Please design the housing that carries one wheel axle of a drain crawler in the hull's side. Zero is the inner face of the hull wall, and distances run outward.

The wall is 12 mm thick, with a 38 mm bore; threads can be tapped round it, within 30 mm of the axis, but the wall's top edge runs only 24 mm above the axis. A flange may stand past that edge. The axle runs in two bearings 20 x 32 x 7, at 0 to 7 and 19 to 26. A pressure seal 25 x 35 x 6 follows at 26.5, with a spiral retaining ring 0.65 thick behind it. From 33 to 36 the axle has a 30 mm collar. A shield turning with the wheel has its face at 36. A V-ring, for seats of 38 to 43 mm and 7 mm wide as fitted, sits on the housing and runs against that shield.

The wheel brings up to 380 N at 56. Gas at 1 bar inside must not escape, and grit and sewage stand outside. 800 a year.

The wheel overhangs its bearings: 380 x 52.5/19 = 1,050 N reaches the outer one. So I carry both bearings, the seal and the V-ring in one turned piece, which keeps them in line whatever the hull's bore does. Stainless 303 turns well and stands the sewage on the exposed nose, whose wall is only 1.4 mm at the ring's groove.

A 37.96 mm spigot fills the hull's bore and carries an O-ring groove. A 58 mm flange, 6 mm thick, takes four M4 screws on a 34 mm square, whose heads just clear the 40 mm nose.

Inside, a 28 mm land separates the bearing seats and gives each outer ring its shoulder. The seal's seat is 35 mm, with the ring groove straight behind the seal, because 1 bar pushes it out with 47 N. The bore runs on to 35.5 as a grease chamber. Outside, a 39 mm seat and its small step place the V-ring.

CAD program (CadQuery, mm):

```python
"""Axle housing."""

import cadquery as cq

C3, C5, C10 = 0.3, 0.5, 1  # chamfers of 0.3, 0.5 and 1 at a corner of an outline
CLEAR = {2: 2.4, 3: 3.4, 4: 4.5, 5: 5.5, 6: 6.6}  # ISO 273
BEARINGS = {"6804": (20, 32, 7, 23.8), "6801": (12, 21, 5, 14.9), "6902": (15, 28, 7, 19.2), "6201": (12, 32, 10, 18.4), "6001": (12, 28, 8, 17.1), "608": (8, 22, 7, 12.5)}
TIGHT = 0.01
BEARING_SEAT = BEARINGS["6804"][1] - TIGHT
GROOVES = {2: (2.7, 1.5), 1.5: (2.2, 1.15)}  # cord: width and depth of its groove
SEAL_D = 35
SEAL_W = 6
SEAL_GAP = 0.5
SEAL_SEAT = SEAL_D - TIGHT
SEAL_ROOM = 9.5
RING_GROOVE_D = 36.2
RING_GROOVE_W = 0.8
V_RING_SEAT = 39
V_RING_W = 7
HULL_Y = 62
WALL = 12
ROOM_Y = HULL_Y - WALL
GROOVE_W = GROOVES[2][0]
OUTER_BEARING_Y = 69
TRACK_Y = OUTER_BEARING_Y + BEARINGS["6804"][2]
PORT_D, FLANGE_D, FLANGE_T, FLANGE_BOLT = 38, 58, 6, 17


def clip_groove(d, root, z, width):
    """Profile points of a groove that ends at z."""
    return [(d, z - width), (root, z - width), (root, z), (d, z)]


def seal_nose(z):
    """Profile points from behind the V-ring, over its seat and down the seal's bore to the bearing's face at z."""
    back = z + SEAL_GAP + SEAL_W
    end = z + SEAL_ROOM
    return [
        (V_RING_SEAT, end + SEAL_GAP - V_RING_W),
        (V_RING_SEAT, end - C5), (V_RING_SEAT - 2 * C5, end),
        (SEAL_SEAT + 2 * C3, end), (SEAL_SEAT, end - C3),
        *reversed(clip_groove(SEAL_SEAT, RING_GROOVE_D, back + RING_GROOVE_W, RING_GROOVE_W)),
        (SEAL_SEAT, z + SEAL_GAP),
        (BEARING_SEAT + 2 * C3, z + SEAL_GAP), (BEARING_SEAT, z + SEAL_GAP - C3),
    ]


outer, nose = OUTER_BEARING_Y - ROOM_Y, seal_nose(TRACK_Y - ROOM_Y)
port = PORT_D - 0.04
flange_top = WALL + FLANGE_T

# (diameter, z)
profile = [
    (BEARING_SEAT, C3), (BEARING_SEAT + 2 * C3, 0),
    (port - 2 * C10, 0), (port, C10),
    *clip_groove(port, 35, 10.5, GROOVE_W),
    (port, WALL),
    (FLANGE_D - 2 * C3, WALL), (FLANGE_D, WALL + C3),
    (FLANGE_D, flange_top - C10), (FLANGE_D - 2 * C10, flange_top),
    (40, flange_top), (40, nose[0][1]),
    *nose,
    (BEARING_SEAT, outer), (28, outer), (28, 7), (BEARING_SEAT, 7),
]

housing = (
    cq.Workplane("XZ")
    .polyline([(d / 2, z) for d, z in profile])
    .close()
    .revolve(360, (0, 0, 0), (0, 1, 0))
)

# flange bolts
housing = (
    housing.copyWorkplane(cq.Workplane("XY", origin=(0, 0, flange_top)))
    .rarray(2 * FLANGE_BOLT, 2 * FLANGE_BOLT, 2, 2)
    .hole(CLEAR[4], FLANGE_T + 1)
)

result = housing
```
